At the root of a robot's forearm, an aluminium tube has to be joined to a cast elbow piece, and this part goes between them. Measure from the casting's shoulder. Its spigot is 73.8 mm in diameter and 38.1 mm long, with twelve radial M3 threads 5.3 mm from the shoulder, the first at 15°. The tube begins 8.6 mm from the shoulder; it is 91 mm outside and bored to 84 mm for 31 mm. Between shoulder and tube, a trim ring of 89.44 mm bore and a thin cover band must go round the part and finish level with the tube. The joint takes 110 N m of bending and about 30 N m of twist, reversing all day, and must never work loose. It will not be opened in service. One per arm makes 500 a year.

Since the joint is never opened, adhesive can carry the load over the full length. The part is a plain turned ring of 6061, the tube's own kind of metal, so heat does not strain the bond.

The 74 mm bore runs through all 38.6 mm and leaves 0.1 mm round the spigot. Outside, a lap of 83.8 mm goes 30 mm into the tube with the same gap. With 110 N m the shear in the inner bond is about 0.7 MPa.

The first 8.6 mm is a collar of 89.4 mm, which stops against the tube's end and takes the trim ring and the band. Twelve 3.4 mm holes pass through it for the locking screws. Their 6 mm counterbores are 3.4 mm deep, which sinks the M3 heads below the band and leaves 4.3 mm of metal under them.

The model, in CadQuery:

```python
"""Forearm sleeve."""

import cadquery as cq

LAP_GAP, LAP, LAP_BORING = 0.2, 30, 1  # bonded laps of the arm tubes, whose ends are bored so much over the raw bore
LEAD_IN = 0.5
EDGE = 0.3
CLEARANCE = {2: 2.4, 2.5: 2.9, 3: 3.4, 4: 4.5, 5: 5.5}
COUNTERBORE = {3: 6, 5: 9}  # of the seam screws: as wide as fits between the trim ring and the collar's end
SEAM_GAP = 0.4  # between a housing's mouth and the collar that turns in front of it
RING_T = 0.8  # seam band and trim ring

d, mouth, seam = 91, 56, 65
spigot_d, seam_screws, seam_screw, seam_screw_at = 74, 12, (3, 10), 5.3  # seam
collar = seam - mouth - SEAM_GAP
collar_d = d - 2 * RING_T
seam_head_d = collar_d - 2 * seam_screw[0] - 0.8
FORE_TUBE_WALL = 4


def lap_bore(d, wall):
    return d - 2 * wall + LAP_BORING


lap = lap_bore(d, FORE_TUBE_WALL) - LAP_GAP
end = -collar - LAP

sleeve = (
    cq.Workplane("XY")
    .circle(collar_d / 2)
    .extrude(-collar)
    .union(cq.Workplane("XY").circle(lap / 2).extrude(end))
    .faces(">Z").edges().chamfer(EDGE)
    .faces("<Z").edges().chamfer(1)
    .cut(cq.Workplane("XY").circle(spigot_d / 2).extrude(end))
    .edges(cq.selectors.RadiusNthSelector(0)).chamfer(LEAD_IN)
)

m = seam_screw[0]
face = cq.Workplane("YZ", origin=(collar_d / 2, 0, -seam_screw_at))
screw_hole = (
    face.circle(COUNTERBORE[m] / 2)
    .extrude(-(collar_d - seam_head_d) / 2)
    .union(face.circle(CLEARANCE[m] / 2).extrude(-(collar_d - spigot_d) / 2 - 0.5))
)
for k in range(seam_screws):
    sleeve = sleeve.cut(screw_hole.rotate((0, 0, 0), (0, 0, 1), (k + 0.5) * 360 / seam_screws))

result = sleeve
```
